The top half of a robot's head shell, with the camera in its brow. It lifts off for service.

Datum: a point on the centre line in the lower shell's rim plane, which rises 15° to the rear.
- Rim in plan: nose 105 mm ahead, nape 311 behind, half width 111 at the datum. Nose swept 17°, sides closing 3°, nape 9°; corners, rounded in the sloping rim plane, 26 mm at the temples, 50 at the rear, 55 at nose and nape, whose distances run to the unrounded points. Its wall is 3 mm.
- The lower shell has a groove inside each side wall, 232 mm behind the datum and 15 below the rim, 18 wide and 1 deep.
- Two M4 standoffs, 72 mm behind and 26 either side, end 49.3 mm above the datum, under rubber washers 2 mm thick.
- Camera board: screws 80 mm apart, 10 mm lenses at ±17, a 5 mm lamp between, all standing 10.5 mm off the board; a window of 100 x 24 x 1 mm covers it.
- Stay within 100 mm above the datum. Light matters. 60 a year.

Lip, catches, screw columns and camera seat all sit inside a curved shell, and at 60 a year a mould for that wouldn't pay. It is printed in PA12 and painted, with a wall of about 1.8 mm over most of it to keep the head light.

A lip 6 mm deep enters the lower shell with 0.25 mm of play all round, so the outer surfaces line up without adjustment. The two screws pass down columns that press the rubber washers from 2 to 1.5 mm. That leaves the rims, not the columns, to meet first.

Both screws are far forward of the nape, so they can't hold it down. Two catches, 16 mm wide with 0.8 mm barbs, click into the side grooves there. Their sloped faces let go again when the shell is lifted.

In the brow, a recess 1.1 mm deep takes the window, with 11 mm holes for the lenses, a 6 mm one for the lamp and two posts for the camera board.

CAD program (CadQuery, mm):

```python
"""Head upper. Its lip locates it in the lower shell. Its screws squeeze rubber washers and so draw rim onto rim, and two catches hold the nape down.

It is drawn as it stands on the robot: x runs to the rear, z up from the floor, and the brief's datum is at (0, 0, 1459).
The result is turned level with the rim. Its origin is 38 plumb below the datum, in the middle of the visor, a band round the lower shell; the datum is then at (9.8, 0, 36.7)."""

import math
import cadquery as cq

LEFT, RIGHT = -1, 1
SIDES = (LEFT, RIGHT)
SHEET = 2.28  # the aluminium plate under the standoffs
PRINT_WALL = 1.8  # printed covers
CLEAR = {3: 3.4, 4: 4.5, 5: 5.5, 6: 6.6, 8: 9}  # clearance holes for metric screws
TAPE = 0.05
PILOT = 2.3  # for 2.9 thread-forming screws
HEAD_SLOPE, VISOR_MID, VISOR_HALF, VISOR_T = 15, 1421, 38, 1
FACE_ANGLE, SIDE_ANGLE, NAPE_ANGLE, NOSE_R = 17, 3, 9, 55
HEAD = [
    (VISOR_HALF, -105, 111, 311, 26, 50),
    (47, -95, 106, 300, 29, 48),
    (54, -76, 94, 281, 34, 44),
    (58, -48, 76, 254, 36, 36),
]
BROW_X, BROW_HALF, BROW_EDGE = -36, 76, 9
BROW = [(BROW_X, 1440, 10), (BROW_X, 1503, 10), (150, 1550, 300), (240, 1550, 25), (270, 1490, 10)]
HEAD_PLATE_Z = 1446
HEAD_WALL, LIP_H, LIP_PLAY, LIP_LEDGE = 3, 6, 0.25, 2.5  # the wall behind the visor, and the upper shell's lip inside it
CATCH_X, CATCH_W, CATCH_AT, CATCH_BARB = 232, 16, 15, 0.8
CROWN_PAD = 1.5
CROWN_SCREWS, CROWN_STANDOFF, CROWN_SCREW_Z = [(72, side * 26) for side in SIDES], 60, 1531
CAMERA_Z, WINDOW_W, WINDOW_H, CAMERA_LENSES, CAMERA_HOLES = 1483, 100, 24, (-17, 17), 80


def rounded(corners):
    """A flat face through corners (x, y, z, radius)."""
    face = cq.Face.makeFromWires(cq.Wire.makePolygon([cq.Vector(*corner[:3]) for corner in corners], close=True))
    for *point, radius in corners:
        if radius:
            corner = min(face.Vertices(), key=lambda v: (v.Center() - cq.Vector(*point)).Length)
            face = face.fillet2D(radius, [corner])
    return face


def tan(degrees):
    return math.tan(math.radians(degrees))


def polar(radius, degrees):
    return radius * math.cos(math.radians(degrees)), radius * math.sin(math.radians(degrees))


def crossing(a, b):
    """Where two lines meet; each is a point and the angle at which it runs."""
    (p, u), (q, v) = [(cq.Vector(*point), cq.Vector(*polar(1, angle))) for point, angle in (a, b)]
    return p + u * ((q - p).cross(v).z / u.cross(v).z)


def head_plan(row):
    """Nose, temple, rear corner and nape on the right of one row of the head, each with its radius."""
    _, nose, half, nape, temple_r, rear_r = row
    side = ((0, half), -SIDE_ANGLE)
    temple, rear = crossing(((nose, 0), 90 - FACE_ANGLE), side), crossing(((nape, 0), 90 + NAPE_ANGLE), side)
    return [(nose, 0, NOSE_R), (temple.x, temple.y, temple_r), (rear.x, rear.y, rear_r), (nape, 0, NOSE_R)]


def visor_z(x, h=0):
    return VISOR_MID + h + x * tan(HEAD_SLOPE)


def head_layer(low, high):
    """What lies between two heights over the visor's middle."""
    points = [(x, visor_z(x, h)) for x, h in ((-200, low), (400, low), (400, high), (-200, high))]
    return cq.Workplane("XZ").polyline(points).close().extrude(200, both=True)


def head_section(row):
    right = head_plan(row)
    return rounded([(x, y, visor_z(x, row[0]), r) for x, y, r in right + [(x, -y, r) for x, y, r in right[2:0:-1]]]).outerWire()


def head_plug(*steps):
    """A solid with the plan of the lower shell's mouth. Each step: a height over the rim, and how far it lies inside the wall."""
    _, nose, half, nape, *radii = HEAD[0]
    rows = []
    for h, inset in steps:
        d = HEAD_WALL + inset
        rows.append((VISOR_HALF + h, nose + d, half - d, nape - d, *(r - PRINT_WALL - inset for r in radii)))
    return cq.Workplane(obj=cq.Solid.makeLoft([head_section(row) for row in rows], True))


def head(hollow=False):
    """The head's skin as one solid, or the room inside it."""
    rows, w = HEAD, PRINT_WALL * hollow
    if hollow:  # a little thicker behind the visor
        rows = []
        for (h, nose, half, nape, r0, r1), up in zip(HEAD, (0, -0.8, -1, -1)):
            d = w * 0.7 if up else HEAD_WALL
            rows.append((h + w * up, nose + d, half - d, nape - d, r0 - w, r1 - w))
    body = cq.Workplane(obj=cq.Solid.makeLoft([head_section(row) for row in rows]))
    corners = [(x + w * (1 if x < 0 else -1), w - BROW_HALF, z - w, r - w) for x, z, r in BROW]
    brow = cq.Solid.extrudeLinear(rounded(corners), cq.Vector(0, 2 * (BROW_HALF - w), 0))
    return body.union(cq.Workplane(obj=brow).edges("<Y or >Y").fillet(BROW_EDGE - w))


CATCHES = [  # across the side walls at the rim: x runs into the wall from its inner face, and y up
    cq.Plane(
        origin=(CATCH_X, side * (HEAD[0][2] - HEAD_WALL - CATCH_X * tan(SIDE_ANGLE)), visor_z(CATCH_X, VISOR_HALF)),
        xDir=(tan(SIDE_ANGLE), side, 0),
        normal=(side, -tan(SIDE_ANGLE), 0),
    )
    for side in SIDES
]
BROW_FACE = cq.Plane(origin=(BROW_X, 0, CAMERA_Z), xDir=(0, 1, 0), normal=(-1, 0, 0))
CAMERA = cq.Plane(origin=(BROW_X + 12, 0, CAMERA_Z), xDir=(0, 1, 0), normal=(-1, 0, 0))
CAMERA_SCREWS = [(side * CAMERA_HOLES / 2, 0) for side in SIDES]
CROWN_SEAT = HEAD_PLATE_Z + SHEET + CROWN_STANDOFF + CROWN_PAD

inner = LIP_PLAY + PRINT_WALL
shell = (
    head()
    .intersect(head_layer(VISOR_HALF, 200))
    .cut(head(True).intersect(head_layer(VISOR_HALF + LIP_LEDGE, 200)))
    .union(head_plug((-LIP_H, LIP_PLAY + 0.8), (2 - LIP_H, LIP_PLAY), (0, LIP_PLAY)))  # lip, with a lead-in
)
for catch in CATCHES:
    shell = shell.union(
        cq.Workplane(catch)
        .center(0, -CATCH_AT - TAPE)
        .polyline([
            (-inner - 1, CATCH_AT - 3),
            (-LIP_PLAY - TAPE, CATCH_AT - 3),
            (-LIP_PLAY - TAPE, LIP_PLAY + TAPE),
            (CATCH_BARB, -CATCH_BARB),
            (CATCH_BARB, -1.3),
            (-1, -4),
            (-inner - 1, -4),
        ])
        .close()
        .extrude(CATCH_W / 2, both=True)
    )
shell = shell.cut(head_plug((-2 * CATCH_AT, inner), (LIP_LEDGE, inner)))

crown = cq.Workplane("XY", origin=(0, 0, CROWN_SEAT)).pushPoints(CROWN_SCREWS)
shell = (
    shell.union(crown.circle(5).extrude(CROWN_SCREW_Z - CROWN_SEAT))
    .cut(cq.Workplane("XY", origin=(0, 0, CROWN_SCREW_Z)).pushPoints(CROWN_SCREWS).circle(10 / 2).extrude(5))
    .cut(crown.circle(CLEAR[4] / 2).extrude(CROWN_SCREW_Z - CROWN_SEAT))
)

shell = (
    shell.union(  # pad behind the window
        cq.Workplane(BROW_FACE).workplane(offset=-1).slot2D(WINDOW_W + 4, WINDOW_H + 4).extrude(-2.2)
    )
    .union(cq.Workplane(CAMERA).pushPoints(CAMERA_SCREWS).circle(3.5).extrude(10))
    .cut(cq.Workplane(BROW_FACE).slot2D(WINDOW_W + 0.4, WINDOW_H + 0.4).extrude(-VISOR_T - 0.1))
    .cut(cq.Workplane(BROW_FACE).pushPoints([(x, 0) for x in CAMERA_LENSES]).circle(11 / 2).extrude(-4))
    .cut(cq.Workplane(BROW_FACE).circle(6 / 2).extrude(-4))
    .cut(cq.Workplane(CAMERA).pushPoints(CAMERA_SCREWS).circle(PILOT / 2).extrude(9))
)

result = shell.translate((0, 0, -VISOR_MID)).rotate((0, 0, 0), (0, 1, 0), HEAD_SLOPE)
```
